The tail of a drone is pulled off by hand after each job. Its joint has electrical contacts inside and must keep out spraying water (IPX3).

- The tail's shell at the joint is a rounded oval, 60 mm wide and 66 high outside, with a 1.2 mm wall.
- Inside it, centred, a hard round shoulder of 50 mm diameter stops against the fuselage. It holds the two end faces 2 mm apart.
- The seal lies in that gap, round the shoulder, and stays on the tail when the joint opens.
- The tail is pushed home by hand. One M4 thumb screw, from below and across the joint, then locks it. The screw doesn't pull the end faces together, so the seal must not hold them open.
- Number needed: 150 a year.

Because the shoulder sets the gap, the seal only has to fill it and carries no load. I cut a ring from 3 mm sheet of soft closed-cell EPDM foam, which the 2 mm gap squeezes by a third; open cells would still let water through. That takes up uneven end faces. At about 0.05 MPa the rim's 1,000 mm² push back with 50 N, so a hand can hold the shoulder home while the thumb screw is tightened.

The outside follows the shell's inner face, 0.4 mm clear of it: about 57 mm wide and 63 high. The hole is 50.2 mm, so the ring centres itself on the shoulder while it is stuck down. That leaves a rim just over 3 mm wide at the sides and 6 mm at top and bottom.

Laser cutting needs no die, which 150 rings a year would hardly repay. A moulded lip seal would need a tool for this one oval. When the foam takes a set, the ring is peeled off and replaced.

The model, in CadQuery:

```python
"""Tail gasket. It lies flat, with x across the tail and y up; the ring's centre is 30 below the origin."""

import math
import cadquery as cq

PASTE = 0.42
HULL_WALL = 1.2
GASKET_T = 3
GASKET_GAP = 2
TAIL_END, TAIL_JOINT, THRUST_Z = -1140, -735, -12
TAIL = (
    (TAIL_END, 30, THRUST_Z - 30, THRUST_Z, THRUST_Z + 30, 2.0, 2.0), (-1112, 31, -47, -13, 24, 2.1, 2.1), (-1072, 33, -55, -15, 47, 3.0, 2.2), (-1005, 34, -63, -19, 52, 3.2, 2.2),
    (-964, 34, -65, -23, 47, 3.1, 2.2), (-920, 33, -65, -27, 11, 2.6, 2.2), (-860, 32, -65, -30, 1, 3.0, 2.3), (-790, 31, -64, -30, 1, 3.0, 2.4),
    (TAIL_JOINT, 30, -63, -30, 3, 2.4, 2.4))
ON_SIDE = cq.Location((0, 0, 0), (1, 0, 0), -90)  # frame of the hull's shells and of the fin: y down, z to the left
COUPLING_Z = -30
SHOULDER_D = 50


def bisect(values, at):
    """How many of the rising values are not above the given one."""
    return sum(v <= at for v in values)


def accumulate(steps):
    """The running sums of the steps, from 0."""
    run = [0]
    for step in steps:
        run.append(run[-1] + step)
    return run


def between(rows, at):
    """The row at that station, on curves that pass through the given rows and never overshoot them."""
    steps = [b[0] - a[0] for a, b in zip(rows, rows[1:])]
    rates = [[(v - u) / h for u, v in zip(a, b)] for a, b, h in zip(rows, rows[1:], steps)]
    inner = ([3 * (g + h) * p * q / ((2 * h + g) * q + (h + 2 * g) * p) if p * q > 0 else 0 for p, q in zip(a, b)] for a, b, g, h in zip(rates, rates[1:], steps, steps[1:]))
    slopes = [rates[0], *inner, rates[-1]]
    k = min(max(bisect([r[0] for r in rows], at) - 1, 0), len(steps) - 1)
    t, h = (at - rows[k][0]) / steps[k], steps[k]
    return [(1 + 2 * t) * (1 - t) ** 2 * a + t * (1 - t) ** 2 * h * p + t * t * (3 - 2 * t) * b + t * t * (t - 1) * h * q for a, b, p, q in zip(rows[k], rows[k + 1], slopes[k], slopes[k + 1])]


def rate(rows, at):
    return [b - a for a, b in zip(between(rows, at - 0.5), between(rows, at + 0.5))]


def stations(rows, count, first, last, weight):
    """Stations for a loft, closer together where the outline changes fast."""
    fine = [first + (last - first) * k / 300 for k in range(301)]
    run = accumulate((b - a) * math.hypot(1, weight * rate(rows, (a + b) / 2)[1]) for a, b in zip(fine, fine[1:]))
    spots = [(min(bisect(run, s := run[-1] * k / (count - 1)), 300), s) for k in range(count)]
    return [fine[i - 1] + (fine[i] - fine[i - 1]) * (s - run[i - 1]) / (run[i] - run[i - 1]) for i, s in spots]


def hull_curve(rows, x, wall):
    """The left half of the hull's section at x, from keel to spine, in the side frame; it leans off the seam by the mould's draft."""
    _, half, low, mid, high, above, below = between(rows, x)
    inset = [wall * math.hypot(1, s) for s in rate(rows, x)]
    half, low, high, fine = half - inset[1], low + inset[2], high - inset[4], []
    for k in range(201):
        turn = math.pi * (k / 200 - 0.5)
        reach, power = (high - mid, above) if k > 100 else (low - mid, below)
        out = abs(math.cos(turn)) ** (2 / power) if 0 < k < 200 else 0
        fine.append(cq.Vector(x, -mid - reach * abs(math.sin(turn)) ** (2 / power) * (1 - 0.02 * half * out / abs(reach)), half * out))
    run = accumulate((b - a).Length for a, b in zip(fine, fine[1:]))
    spots = [(bisect(run, s := run[-1] * k / 12) - 1, s) for k in range(1, 12)]
    points = [fine[0], *(fine[i] + (fine[i + 1] - fine[i]) * ((s - run[i]) / (run[i + 1] - run[i])) for i, s in spots), fine[-1]]
    tangents = [cq.Vector(0, -0.02, way) * (run[-1] / 12) for way in (1, -1)]
    return cq.Edge.makeSpline(points, tangents, parameters=list(range(13)), scale=False)


def hull_ring(rows, x, wall):
    left = hull_curve(rows, x, wall).moved(ON_SIDE)
    return cq.Wire.assembleEdges([left, left.mirror("XZ")])


def whole(rows, wall):
    """Both halves of the tail as one body."""
    spots = stations(rows, 28, rows[0][0] - 4, rows[-1][0] + 4, 3)
    return cq.Solid.makeLoft([hull_ring(rows, x, wall) for x in spots])


def frame_face(rows, x, bond):
    """The room inside the hull at x, less a bond line, as a face laid in XY, with x across and y up."""
    section = cq.Face.makePlane(400, 400, (x, 0, 0), (1, 0, 0))
    cut = whole(rows, HULL_WALL + bond).intersect(section)
    across = cq.Location(cq.Plane.named("YZ", (x, 0, 0)))
    return cut.Faces()[0].moved(across.inverse)


outline = frame_face(TAIL, TAIL_JOINT - GASKET_GAP, PASTE)
window = cq.Workplane("XY").center(0, COUPLING_Z).circle((SHOULDER_D + 0.2) / 2).extrude(GASKET_T)

result = cq.Workplane(obj=cq.Solid.extrudeLinear(outline, cq.Vector(0, 0, GASKET_T))).cut(window)
```
